- Pump wheel of a pool robot; it must pump equally well in both directions of spin.
- Datum: the chamber's floor, on the motor axis, up positive.
- Shaft: 3.175 mm, pointing up, end at 4.5 mm; a flat leaves 2.7 mm and runs down past -10 mm. The shaft's seal housing ends at -11.6 mm.
- The hub can be reached from the side between -11 and -2.5 mm.
- Water enters from below through a 24 mm eye in the floor.
- Above, a diverter's spokes turn at 12.2 mm; its paddle reaches in to a radius of 30 mm.
- Drive: 45 mN m at 3,000 rpm, 100 mN m at a start.
- Pool pressure and end play can lower the wheel by 0.55 mm.
- Chlorinated or salt water with fine sand. 50,000 a year.

Curved blades favour one direction, so the three blades are straight and radial. They hang under a 35 mm disc, facing the eye, and are 2 mm thick and 7.4 mm high. Three leave wide gaps for what passes the filter.

The blades end 1.6 mm above the floor; after a drop of 0.55 mm about 1 mm is left. The disc's top at 11 mm clears the spokes by 1.2 mm.

Glass-filled nylon is stiff and tough enough for the blades and gives the hub a firm hold on a metal thread. The 11.6 mm hub reaches down through the eye to -9.5 mm, where a tool can get at it from the side. There an M3 insert takes a set screw that bears on the shaft's flat. The bore is reamed to 3.2 mm, so the wheel runs true, and the shaft's end sets its height. A two-plate mould, fed on the axis, fills the blades evenly.

CAD program (build123d, mm):

```python
"""Impeller. Straight radial blades under a disc, so that it pumps either way round.
z is measured from the pool's floor; the brief's datum, the chamber's floor, is at z = 113.5 (DUCT_FLOOR)."""

import math
from build123d import *

WALL = 2.5
DRAFT = 1.0
PLAY = 0.3  # between mouldings, wide enough to pass sand
PRESS = 0.1
LEAD_IN = 0.4
SPRUE_POST = 4.4
SHAFT_D = 3.175
SHAFT_FLAT = 2.7
SHAFT_TOP = 118
DUCT_FLOOR = 113.5
DUCT_TOP = 125.5
IMPELLER_D, IMPELLER_HUB, IMPELLER_BORE, IMPELLER_FOOT, SET_SCREW_Z = 35, 11.6, 3.2, 104, 107.5
BLADES, BLADE_THICK, BLADE_ROOT, TIP_GAP = 3, 2, 8, 1
FLOOR_GAP = 1.6  # under the blades; the depth and the shaft's end play both take from it
INSERT_D = 4


def slope(degrees):
    return math.tan(math.radians(degrees))


def rect(x0, x1, y0, y1, r=0):
    return [(x0, y0, r), (x1, y0, r), (x1, y1, r), (x0, y1, r)]


def outline(corners, z=0, inset=0):
    """A closed wire through anticlockwise corners (x, y, radius), moved in by inset."""
    points, turns = [Vector(c[0], c[1], z) for c in corners], []
    for k, corner in enumerate(corners):
        come, go = (points[k] - points[k - 1]).normalized(), (points[(k + 1) % len(points)] - points[k]).normalized()
        bend = math.atan2(come.cross(go).Z, come.dot(go))
        inward = Vector(0, 0, 1).cross(come + go).normalized()
        tip = points[k] + inward * (inset / math.cos(bend / 2))
        r = max(corner[2] - inset * math.copysign(1, bend), LEAD_IN) if corner[2:] and corner[2] else 0
        reach = r * abs(math.tan(bend / 2))
        turns.append((tip - come * reach, tip + inward * math.copysign(r / math.cos(bend / 2) - r, bend), tip + go * reach, r))
    edges = []
    for (a, middle, b, r), following in zip(turns, turns[1:] + turns[:1]):
        edges += [*([Edge.make_three_point_arc(a, middle, b)] if r else []), Edge.make_line(b, following[0])]
    return Wire(edges)


def block(corners, z0, z1, draft=DRAFT, inset=0):
    """An outline at z0, drawn up or down to z1; it narrows on the way by the draft."""
    return Solid.make_loft([outline(corners, z0, inset), outline(corners, z1, inset + abs(z1 - z0) * slope(draft))], ruled=True)


def post(d, z0, z1, at=(0, 0), draft=DRAFT / 2):
    """A round boss or core pin, d across at z0; it narrows toward z1 by the draft."""
    place, r1 = Plane((*at, z0), z_dir=(0, 0, z1 - z0)), d / 2 - abs(z1 - z0) * slope(draft)
    return Solid.make_cone(d / 2, r1, abs(z1 - z0), place) if draft else Solid.make_cylinder(d / 2, abs(z1 - z0), place)


def impeller_bore():
    """Reamed; the end of the shaft seats in the drill's point."""
    r = IMPELLER_BORE / 2
    return turned((0, IMPELLER_FOOT), (r + LEAD_IN, IMPELLER_FOOT), (r, IMPELLER_FOOT + LEAD_IN), (r, SHAFT_TOP), (0, SHAFT_TOP + r * slope(31)))


def insert_hole():
    """Drilled across the hub into the bore."""
    start = SHAFT_FLAT - SHAFT_D / 2
    return turned((0, start - INSERT_D / 2 * slope(31)), (INSERT_D / 2, start), (INSERT_D / 2, IMPELLER_HUB), (0, IMPELLER_HUB)).moved(Location((0, 0, SET_SCREW_Z), (0, 90, 0)))


def turned(*profile):
    """A plain round part from its half section (r, z)."""
    with BuildPart() as part:
        with BuildSketch(Plane.XZ):
            Polygon(*profile, align=None)
        revolve(axis=Axis.Z)
    return part.part


top = DUCT_TOP - TIP_GAP
under = top - BLADE_THICK
with BuildPart() as impeller:
    with BuildSketch(Plane.XZ):
        hub, hollow = IMPELLER_HUB / 2, IMPELLER_HUB / 2 - WALL
        Polygon((0, IMPELLER_FOOT), (hub, IMPELLER_FOOT), (hub + PLAY, under - 2), (hub + 2 * PLAY, under), (IMPELLER_D / 2, under), (IMPELLER_D / 2, top), (hollow + 1, top), (hollow, SHAFT_TOP + WALL), (0, SHAFT_TOP + WALL), align=None)
    revolve(axis=Axis.Z)
    add(post(SPRUE_POST - 1, SHAFT_TOP + WALL, top, draft=2 * DRAFT))  # the stub of the sprue
    with PolarLocations(0, BLADES, 180 / BLADES):
        add(block(rect(BLADE_ROOT, IMPELLER_D / 2 - PRESS, -BLADE_THICK / 2, BLADE_THICK / 2, 0.9), under, DUCT_FLOOR + FLOOR_GAP))
    add([impeller_bore(), insert_hole()], mode=Mode.SUBTRACT)

result = impeller.part
```
